The thumb of a prosthetic hand flexes about a fixed gear wheel. This part carries the wheel on the swinging bone at the thumb's root. Datum: flexion axis, x away from the palm, z up the thumb; wheel and bone both end on one plane, and the part lies against it.

- Wheel: 5 mm wide, with a 14 mm hub. It turns with this part, through two 2 mm dowels that stand 3.5 mm out of it, 4.6 mm either side of the axis, on a line leaning 9° from z toward x. The 3 mm hinge pin runs in the wheel only.
- Bone: flat face from x = -19.9 to -3, z = -30 to -11, with M2.5 threads at (-15, -25.5), (-7.5, -25.5) and (-9.5, -15.5). Nearer the palm than x = -19.9, the bone stands proud of this face.
- The thumb's fork leaves 4.2 mm beside the wheel, and is bored out there to 14.8 mm about the axis.
- Stop: when the thumb is 45° back from upright, its flat face, 5 mm from the axis, meets this part.
- Load: 45 N across the thumb, 52 mm above the axis.
- A stretched skin slides over it.
- 150 a year.

Only 4.2 mm is free beside the wheel, so the arm is a flat plate of 4 mm. Aluminium 7075-T6 is light and strong enough, and the outline is cut by laser.

- The push gives 45 x 52 = 2,340 N·mm at the axis. The dowels, 9.2 mm apart, carry 254 N each from this, and half the push itself besides. The worse one takes 277 N, or 40 MPa over the 3.5 mm that they reach into the arm.
- The neck is 10 mm wide. Near the bone the moment is about 3,000 N·mm, which gives 3,000 / 67 = 45 MPa.
- The neck runs at 45°, its flanks 5 mm either side of the axis, so that the thumb's flat face lands squarely on one of them at the stop.
- The 3.1 mm pivot hole clears the pin, which runs in the wheel.
- Countersinks of 5.7 mm sink the three screw heads.
- The corners of the outline are rounded for the skin, and so are the edges of the outer face, to 0.5 mm: left sharp, they would cut the skin as it slides over them. They are milled after the laser, in one setting with the countersinks, and leave 3.5 mm of each flank flat for the stop.

The model, in CadQuery:

```python
"""Thumb arm, drawn flat: the flexion axis is at x = 47, y = 73, y is the brief's z, and the face at z = 0 lies against wheel and bone."""

import math
import cadquery as cq

DOWEL_HOLE = 1.98
WHEEL_DOWELS = 4.6
WHEEL_HUB = 14
FLEX_CLOCK = -9
FLEX_X, FLEX_Z = 47, 73
WEB_END = 44
WEB_CORNER = 4.5
ARM_HALF, ARM_T, ARM_HEEL, ARM_SCREWS, ARM_HOLE, ARM_SINK, ARM_PIVOT = 5, 4, (27.5, 43), [(32, 47.5), (39.5, 47.5), (37.5, 57.5)], 2.7, 5.7, 3.1
ARM_EDGE = 0.5


def polar(radius, angle):
    return radius * math.cos(math.radians(angle)), radius * math.sin(math.radians(angle))


def both(half, middle=0):
    return middle - half, middle + half


def from_web_corner(edge):
    return (edge.Center() - cq.Vector(WEB_END, ARM_HEEL[1], ARM_T / 2)).Length


ARM_DOWELS = [(FLEX_X + x, FLEX_Z + y) for x, y in (polar(r, 90 + FLEX_CLOCK) for r in both(WHEEL_DOWELS))]

flank = lambda angle, x: (x, FLEX_Z + polar(ARM_HALF, angle)[1] - (FLEX_X + polar(ARM_HALF, angle)[0] - x))
side = [
    flank(135, FLEX_X - 3.5),
    flank(135, ARM_HEEL[0] + 2.5),
    (ARM_HEEL[0], ARM_SCREWS[0][1] + 3),
    ARM_HEEL,
    (WEB_END, ARM_HEEL[1]),
    flank(315, WEB_END),
    flank(315, FLEX_X + 3.5),
]
hub = cq.Workplane("XY").center(FLEX_X, FLEX_Z).circle(WHEEL_HUB / 2).extrude(ARM_T)

arm = cq.Workplane("XY").polyline(side).close().extrude(ARM_T)
arm = arm.edges("|Z").sort(from_web_corner)[1:5].fillet(2)
arm = arm.edges("|Z").sort(from_web_corner)[0].fillet(WEB_CORNER)
arm = arm.union(hub)
arm = arm.faces(">Z").edges().fillet(ARM_EDGE)  # the skin slides over the outer face

arm = (
    arm.faces(">Z").workplane(origin=(0, 0, ARM_T))
    .pushPoints([(FLEX_X, FLEX_Z)]).hole(ARM_PIVOT)  # the pin runs in the bronze wheel
    .pushPoints(ARM_DOWELS).hole(DOWEL_HOLE)
    .pushPoints(ARM_SCREWS).cskHole(ARM_HOLE, ARM_SINK, 90)
)

result = arm
```
